This part opens and shuts a robot's claw. A steel lead screw, Tr 12 × 3, turns without moving along, and your part travels on it and swings two cranks.

Datum: the screw's axis, and the line through both crank pivots. The pivots are at 44 mm to each side. The cranks are 26 mm long, point inward, and swing 30.5° up and down from that line. Each ends in an 8 mm steel pin across your part. The crank plates run on both faces, 25.6 mm apart. The palm guides your part between two walls 58 mm apart, and the corners at the bottom of that channel have a 4.5 mm radius. Above the pivot line there are 44 mm of room, and the channel's floor is 23.2 mm below it.

The screw pushes with 3.5 kN, and 5 kN at the peak. Dust and rain get in, and greasing will be rare. 30 a year.

Everything that touches this piece slides on it: a steel screw, two steel pins and the palm's walls. Phosphor bronze suits all three with little grease, so the nut, slider and pin slots can be one block, milled and then tapped Tr 12 × 3.

The pins swing on arcs, between 18 and 21.6 mm from the screw's axis, so they need slots rather than holes. The slots are 8.1 mm high, run in from the sides and stop 7.4 mm short of the thread.

The block is 20 mm high, which leaves 6 mm above and below each slot. At the bottom of the swing it reaches 13.2 + 10 = 23.2 mm below the pivot line, and just meets the channel's floor. That leaves nothing for tolerances: a block slightly too tall strikes the floor before the swing ends, and the screw can jam it there. So the underside must be 0.5 mm higher than drawn. At 1,750 N a pin, the lip is worst stressed 2 mm into the slot's round end, where it is 6.5 mm thick and the pin is 6.1 mm away: about 1,750 × 6.1 / 176 = 61 MPa, and 87 at the peak. With the underside raised, the lower lip is 6 mm thick there and sees 1,750 × 6.1 / 149 = 72 MPa, and 102 at the peak, still below the 130 MPa or so at which even sand-cast phosphor bronze yields.

It is 57.9 mm wide, 0.05 clear of each wall, and 25 mm thick between the crank plates. The lower corners have a 5 mm radius to clear those of the channel.

The part in FreeCAD (millimetres):

```python
"""Crosshead. The origin is on the screw's axis, at the middle of the slots' height, and travels with the block; y runs up the screw and x toward a pivot."""

import FreeCAD as App
import Part
from FreeCAD import Vector

RUN = 0.05
PALM_T = 25
CLAW_PIN = 8
DRIVE_PIVOT = (44, -398)
CLAW_CRANK = 26
CROSSHEAD = (58, 20)
LEAD_SCREW_D = 12
CLAW_BORE = CLAW_PIN + 0.1
UP = Vector(0, 0, 1)
LEFT = Vector(0, 1, 0)


def upright(shape, y):
    """The shape's edges along z at the height y."""
    return [e for e in shape.Edges if e.BoundBox.ZLength > PALM_T / 2 and abs(e.CenterOfMass.y - y) < 0.01]


width, height = CROSSHEAD
part = Part.makeBox(width - 2 * RUN, height, PALM_T, Vector(-width / 2 + RUN, -height / 2, -PALM_T / 2))
part = part.makeFillet(5, upright(part, -height / 2))
part = part.makeFillet(1, upright(part, height / 2))

# The slots are open at the block's sides
r = CLAW_BORE / 2
inner = DRIVE_PIVOT[0] - (2 * CLAW_CRANK + 1) / 2
outer = DRIVE_PIVOT[0]
z = -PALM_T / 2 - 1
a, b = Vector(outer, r, z), Vector(inner, r, z)
c, d = Vector(inner, -r, z), Vector(outer, -r, z)
profile = Part.Wire([
    Part.LineSegment(a, b).toShape(),
    Part.Arc(b, Vector(inner - r, 0, z), c).toShape(),
    Part.LineSegment(c, d).toShape(),
    Part.LineSegment(d, a).toShape(),
])
slot = Part.Face(profile).extrude(UP * (PALM_T + 2))
part = part.cut(slot)
part = part.cut(slot.rotated(Vector(0, 0, 0), UP, 180))

screw = Part.makeCylinder(LEAD_SCREW_D / 2, height + 2, Vector(0, -height / 2 - 1, 0), LEFT)  # Tr 12 x 3
part = part.cut(screw)

result = part
Part.show(result)
```
